The rear end of a gripper's air cylinder needs closing, 2,000 times a year. All heights are from the housing's rear face.

The way in is a 26 mm recess. A groove from 1.5 to 2.8 mm takes a 26 × 1.2 retaining ring, which must always snap in without a fight. From 2.8 mm a 20° cone narrows to the 25 mm bore at 4.17 mm. The bore is smooth up to 6.25 mm, where it widens again for an air port.

The piston stops against your inner face, which must lie at 7.2 mm when the closure rests on the ring. Air at up to 0.6 MPa pushes it outward with 294 N. It must seal, and come out again for service. The air is filtered and the surroundings dry.

A plain turned plug does this. I make it 4.5 mm thick, from the ring's inner side at 2.7 mm to the piston stop at 7.2 mm. Air bends it with only 1.24 × 0.6 × 12.5² / 4.5² = 6 MPa, so the gasket groove and the cone set the thickness.

The groove lies 1 mm behind the inner face, at 4.2 to 6.2 mm, which is within the smooth part of the bore. It is 2 mm wide on a 22.7 mm root, for a 22.5 × 1.5 O-ring.

The rim carries a 20° cone to match the housing. It lets the cap go 0.4 mm deeper than its working place before it stops, so the ring has room to snap in; air then presses the cap back on the ring. The body is 24.9 mm in diameter. It is 6061-T6, parted off from bar, faced and hard anodised.

The outer face gives nothing to grip, so air brings the cap out for service. With the air off, take out the ring and hold the housing's rear face down on a flat bench. Then raise the air at the rear port slowly from zero. The cap can travel only 2.7 mm, which takes the gasket out of the bore and lets the air escape. Shut the air off and tip the cap out. Never do this with the recess uncovered: at 0.6 MPa the cap would fly out with 294 N behind it.

The part in CadQuery (millimetres):

```python
"""Cap. Plugs the bore. Air or piston presses it on the retaining ring; its cone stops it further in, clear of the ring's groove, so that the ring always snaps in."""

from math import radians, tan
import cadquery as cq

edge_break = 0.3
lead_angle = 20  # of the housing's lead-in and the cap's cone, from the axis
spigot_d, spigot_depth = 26, 1.5  # H9 centring recess
bore_d = 25
ring_t = 1.2
ring_groove_w = 1.3
ring_top = spigot_depth + ring_groove_w
cap_z, cap_t = spigot_depth + ring_t, 4.5
cap_front = cap_z + cap_t
cap_float = 0.4  # the cap goes this much further in than the ring holds it
piston_play = 0.1
land = 1
cap_groove = (22.7, 2)
cap_groove_z = cap_front - land - cap_groove[1]


def turned(*outline):
    """A round piece, from the (radius, Z) corners of its half section."""
    return cq.Workplane("XZ").polyline(outline).close().revolve(360, (0, 0), (0, 1))


def cap_outline():
    """Corners (radius, Z) of the cap's rim, from its inner face to its outer."""
    r, c = (bore_d - piston_play) / 2, edge_break
    taper = tan(radians(lead_angle))
    cone_z = ring_top + (spigot_d / 2 - r) / taper - cap_float
    rim = r + (cone_z - cap_z - c) * taper
    return [(r - c, cap_front), (r, cap_front - c), (r, cone_z), (rim, cap_z + c), (rim - c, cap_z)]


groove = (
    cq.Workplane("XY", origin=(0, 0, cap_groove_z))
    .circle(bore_d / 2)
    .circle(cap_groove[0] / 2)
    .extrude(cap_groove[1])
)
cap = turned((0, cap_z), *cap_outline()[::-1], (0, cap_front)).cut(groove)

result = cap
```
